- Closes the lower guide of a helium drive and keeps the guide bush in place.
- Datum: the lower end face of the crankcase boss, on the bore axis, upward positive.
- Boss: aluminium, 26 mm outside, with M16 × 1.5 thread from 0 to 16 mm and a 14 mm bore above. At its mouth is a counterbore of 21 × 1.52 mm for a 17 × 2 O-ring.
- Bush: 14 mm outside, 16 mm long, against a shoulder at 43 mm. It may have 0.2 mm of end play, no more.
- Rod: 7.9 mm, moving up and down 25 mm; at its lowest it reaches 3 mm. It mustn't touch. A flat along it, 0.75 mm deep, vents the room below the bush into the crankcase.
- Pressure: helium at up to 25 bar.
- Below the boss, 15 mm are free, reached by spanner.
- 300 needed each year; removed only for bush changes.

A single turned plug can seal, hold the bush and give the rod its room. It is 6061 like the crankcase, so both expand alike.

The bush's lower end lies at 43 − 16 − 0.2 = 26.8 mm, and the plug's stem reaches exactly there. The stem is 13.6 mm across, to pass the 14 mm bore. A blind 9 mm bore clears the rod by 0.55 mm all round and starts at the datum, 3 mm below the rod's lowest point.

A 24 mm collar covers the O-ring's counterbore and squeezes the cord 24 percent. At 25 bar the gas pushes on 346 mm² with 870 N, light work for 9 mm of M16 thread. A 3 mm relief lets the collar seat fully.

The 17 mm hexagon is milled below. With the collar it takes 8 mm.

The model, in CadQuery:

```python
"""Guide plug."""

import math

import cadquery as cq

END_PLAY = 0.2
AXIS_Z = 86
WELL_FLOOR = -32
BOSS_D, BOSS_END, PLUG_M, PLUG_THREAD, PLUG_COLLAR = 26, -78, 16, 16, 2
ROD_D = 8
BUSH_D = 14
BUSH_L = 16
BUSH_LIP = 3


def hexagon(flats, start, end):
    corners = flats / math.cos(math.pi / 6)
    return cq.Workplane("XY", origin=(0, 0, start)).polygon(6, corners).extrude(end - start)


def turned(*outline):
    """Revolves an outline of (diameter, z)."""
    return (
        cq.Workplane("XZ")
        .polyline([(d / 2, z) for d, z in outline])
        .close()
        .revolve(360, (0, 0, 0), (0, 1, 0))
    )


top = WELL_FLOOR - BUSH_LIP - BUSH_L - END_PLAY - BOSS_END
plug = turned(
    (0, -PLUG_COLLAR), (BOSS_D - 2, -PLUG_COLLAR), (BOSS_D - 2, 0),
    (BUSH_D - 0.4, 0), (BUSH_D - 0.4, 3), (PLUG_M, 3),
    (PLUG_M, PLUG_THREAD - 4), (BUSH_D - 0.4, PLUG_THREAD - 2.8),
    (BUSH_D - 0.4, top), (0, top),
)
plug = plug.union(hexagon(17, -AXIS_Z - BOSS_END, -PLUG_COLLAR))
plug = plug.cut(cq.Workplane("XY").circle((ROD_D + 1) / 2).extrude(top))

result = plug
```
